A small nose wheel trails behind its steering shaft between two cheeks, and this part is one cheek; 120 a year. From the pivot, an M6 bolt, the wheel's 8 mm axle lies 42 mm aft and 44 mm down, and a spring's M4 bolt lies 30 mm aft and 12 mm up. The fork swings up by 15°. With the spring at its stop, the wheel pushes up with about 217 N and the spring pushes back with 436 N, shared by both cheeks, which stand 26 mm apart. The ground is 88 mm below the pivot, and the parts get wet and dirty.

The three bolts don't lie on one line, so the cheek is a triangle that joins them directly, with no bend and no arm sticking out. Flat and without countersinks, it fits either side of the wheel.

It is cut by laser from 3 mm 7075-T6 and anodised against wet and dirt. The highest pressure is under the spring's bolt: 218 N on 4 × 3 mm is 18 MPa, which is small for this alloy.

The outline keeps 8 mm round each bolt's centre. That leaves 3.9 mm of metal beside the axle's hole, the largest, and rounds every corner. The lowest point is then 52 mm under the pivot, 36 mm above the ground. The holes are 6.3, 8.2 and 4.3 mm, a little over their bolts, so that both cheeks can be threaded on together.

The model, in FreeCAD:

```python
"""Fork plate. X runs aft from the pivot."""

import FreeCAD as App
import Part
from FreeCAD import Vector

NOSE_TYRE = 88
SHOULDER_SCREW_D = 8  # shoulder diameter, h8
SHOULDER_SCREW_L = 40  # shoulder length, +0.25 / 0
AXLE = (SHOULDER_SCREW_D, SHOULDER_SCREW_L)
PIVOT_Z = 88
TRAIL = 42
FORK_T = 3
SHOCK_LOW = Vector(30, 12, 0)


def flat(face, thickness):
    """A piece cut from sheet, lying about z = 0."""
    part = face.extrude(Vector(0, 0, thickness))
    return part.translated(Vector(0, 0, -thickness / 2))


pivot = Vector(0, 0, 0)
axle = Vector(TRAIL, NOSE_TYRE / 2 - PIVOT_Z, 0)
outline = Part.Face(Part.makePolygon([pivot, axle, SHOCK_LOW, pivot]))
plate = flat(outline.makeOffset2D(8), FORK_T)

holes = [
    Part.makeCylinder(radius, 2 * FORK_T, centre - Vector(0, 0, FORK_T))
    for centre, radius in (
        (pivot, 3.15),
        (axle, AXLE[0] / 2 + 0.1),
        (SHOCK_LOW, 2.15),
    )
]

result = plate.cut(holes)
Part.show(result)
```
